Two 30206 taper roller bearings carry the drive shaft of a track, back to back. A nut clamps their inner rings on the 30 mm shaft with about 40 kN, and none of that force may pass through the rollers. Something has to stand between the rings and take it.

The inner rings' facing ends are 20 mm apart and 37 mm in outside diameter. About 1 mm of that length is for shims, 30 x 42 mm, which the fitter picks to set the end play to 0.05 mm or less. Around the gap is a fixed rib with a 54 mm bore. Everything turns at 60 rpm in grease. Two per machine, so 200 a year.

A plain sleeve, turned from S355 tube. Its length is 19 mm, which leaves the 1 mm for shims, and both ends are faced so that they lie flat and parallel; a slanted face would tilt the rings.

The outside is 37 mm, the same as the rings' ends, so the force goes straight across. That also leaves 8.5 mm all round to the fixed rib. The bore is 30.1 mm and slides over the shaft without play that matters.

A 0.5 mm chamfer at each end of the bore lets it start on the shaft, and leaves 316 mm2 of face. Under 40 kN that is 127 MPa, well inside S355, so the sleeve needs no hardening. It lives in grease and is only oiled.

The part in FreeCAD (millimetres):

```python
"""Bearing spacer."""

import FreeCAD as App
import Part
from FreeCAD import Vector

B30206 = (30, 62, 17.25, 45, 16, 14)
DRIVE_D = 30
DRIVE_CONES = (198, 250)  # two 30206 stand back to back: the cones' backs lie on the shaft's collar and on the seal sleeve
DRIVE_SHIMS = (42, DRIVE_D + 0.2, 1)  # DIN 988: outside, bore and the pack's thickness
BEARING_SPACER = (37, DRIVE_D + 0.1, DRIVE_CONES[1] - DRIVE_CONES[0] - 2 * B30206[4] - DRIVE_SHIMS[2])  # outside, bore and length


def turned(*corners):
    """A body of revolution about Z through corners (radius, z)."""
    points = [Vector(r, 0, z) for r, z in corners]
    face = Part.Face(Part.makePolygon(points + points[:1]))
    return face.revolve(Vector(0, 0, 0), Vector(0, 0, 1), 360)


def bearing_spacer_bore():
    r, length = BEARING_SPACER[1] / 2, BEARING_SPACER[2]
    return [(r + 0.5, 0), (r, 0.5), (r, length - 0.5), (r + 0.5, length)]


spacer = turned((BEARING_SPACER[0] / 2, BEARING_SPACER[2]), (BEARING_SPACER[0] / 2, 0), *bearing_spacer_bore())

result = spacer
Part.show(result)
```
